A temperature sensor's lead, 3 mm thick, runs down a swinging steel arm on a baking machine. It needs a cover that holds it against the arm and keeps fingers and cloths from catching it.

- Datum: the arm's main pivot, x rearward, z up.
- The lead enters at (-47, 124) and leaves at (-23, -21), passing in front of the pivot bolt's head, which is 20 mm across its corners.
- The arm is 5 mm plate with M3 threads at (-53, 111) and (-30, 1).
- A fixed cover leaves 12 mm beside the arm's face, screw heads included.
- The arm swings 51° at each stroke.
- Ten a year.

The lead has to bend round a bolt head, so the cover is a curved strip with a channel on its underside. At ten a year I print it in PA12 powder, which gives the curve and the channel without tooling or supports.

The strip is 8 mm thick. With 3 mm screw heads on top it takes 11 of the 12 mm available. The channel is 4.6 mm wide and 5.5 mm deep, so the 3 mm lead lies in it loosely, and 2.5 mm of roof remains. It is open at both ends and bends gently past the pivot. The lead flexes against the edges of both mouths at each stroke, and sharp ones would chafe it, so they are rounded by 0.5 mm, on the roof and on both walls. The channel's inside corners are rounded by 1 mm, which carries that rounding from wall to roof without a break.

Two M3 screws pass right through into the arm. The outer edges are rounded by 0.9 mm for the cloth.

CAD program (build123d, mm):

```python
"""Lower strip. Its origin is the arm's main pivot, on the arm's face; x runs rearward, y up (the brief's z) and z out from the arm.

The corners below are in the machine's coordinates, where that pivot is LOWER_PIVOT.
"""

import math
from build123d import *

def polar(start, length, angle):
    return start[0] + length * math.cos(math.radians(angle)), start[1] + length * math.sin(math.radians(angle))


SIDES = (-1, 1)
CLEAR = {3: 3.4, 4: 4.5, 5: 5.5, 6: 6.6}
LOWER_PIVOT = (-63, 98)
STRIP_T, STRIP_EDGE, STRIP_SINK, CHANNEL_W, CHANNEL_H = 8, 0.9, 2, 4.6, 5.5
CHANNEL_R, MOUTH_R = 1, 0.5  # radius of the channel's inside corners, and of its mouths' edges, where the lead flexes
STRIP_NOTCH, NOTCH_FLARE = 10, 20  # only for strips with sunk screws; this one has none
LOWER_STRIP = [(-121, 214, 4), (-105, 218, 1), (-80, 106, 20), (-76, 88, 12), (-63, 84, 1), (-63, 76, 1), (-86, 79, 18), (-100, 100, 20)]
LOWER_STRIP_SCREWS = [(-116, 209), (-93, 99)]
LOWER_CHANNEL = [(-110, 222), (-84.5, 105, 30), (-82, 89, 12), (-86, 77)]
WELL_D = 7
FROM_TOP = (Align.CENTER, Align.CENTER, Align.MAX)


def path(corners, origin=(0, 0), closed=True):
    """A line through corners (x, y), or (x, y, radius) where one is rounded."""
    points, turns, edges = [Vector(c[0] - origin[0], c[1] - origin[1]) for c in corners], [], []
    for k, (here, corner) in enumerate(zip(points, corners)):
        back, ahead = (points[k - 1] - here).normalized(), (points[(k + 1) % len(points)] - here).normalized()
        radius, half = (*corner, 0)[2], math.radians(back.get_angle(ahead)) / 2
        if radius:
            run = radius / math.tan(half)
            turns.append([here + back * run, here + (back + ahead).normalized() * (radius / math.sin(half) - radius), here + ahead * run])
        else:
            turns.append([here])
    for turn, following in zip(turns, turns[1:] + turns[:closed]):
        if len(turn) == 3:
            edges.append(Edge.make_three_point_arc(*turn))
        if (following[0] - turn[-1]).length > 1e-6:
            edges.append(Edge.make_line(turn[-1], following[0]))
    return Wire(edges)


def outline(corners, origin=(0, 0)):
    return Face(path(corners, origin))


def track(corners, width):
    """A band of even width, with round ends, along an open line."""
    return Face(path(corners, closed=False).offset_2d(width / 2))


def drill(d, depth):
    """A hole into the face, at each place that is open."""
    Cylinder(d / 2, depth, align=FROM_TOP, mode=Mode.SUBTRACT)


corners = LOWER_STRIP
pivot = LOWER_PIVOT
channel = LOWER_CHANNEL
width = CHANNEL_W
screws = LOWER_STRIP_SCREWS
sunk = False

with BuildPart() as strip:
    with BuildSketch():
        add(outline(corners, pivot))
    extrude(amount=STRIP_T)
    fillet(strip.edges().group_by(Axis.Z)[-1], STRIP_EDGE)
    with BuildPart(mode=Mode.SUBTRACT) as groove:
        with BuildSketch():
            with Locations((-pivot[0], -pivot[1])):
                add(track(channel, width))
        extrude(amount=CHANNEL_H)
        fillet(groove.edges().group_by(Axis.Z)[-1], CHANNEL_R)
    roof = strip.edges().filter_by_position(Axis.Z, CHANNEL_H - 0.1, CHANNEL_H + 0.1).sort_by(Axis.Y)
    fillet([roof[0], roof[-1]], MOUTH_R)  # from the roof, each rounding runs on down both walls of its mouth
    with Locations(*[(x - pivot[0], z - pivot[1], STRIP_T) for x, z in screws]):
        drill(CLEAR[3], STRIP_T)
    if sunk:
        crest, (x, z) = screws
        root = polar(crest, STRIP_NOTCH / 2 / math.sin(math.radians(NOTCH_FLARE)), -90)
        with BuildSketch(Plane.XY.offset(STRIP_T)):
            add(outline([(*root, STRIP_NOTCH / 2), *[polar(root, 3 * STRIP_NOTCH, 90 + s * NOTCH_FLARE) for s in SIDES]], pivot))
        extrude(amount=-STRIP_SINK, mode=Mode.SUBTRACT)
        with Locations((x - pivot[0], z - pivot[1], STRIP_T)):
            drill(WELL_D, STRIP_SINK)

result = strip.part
```
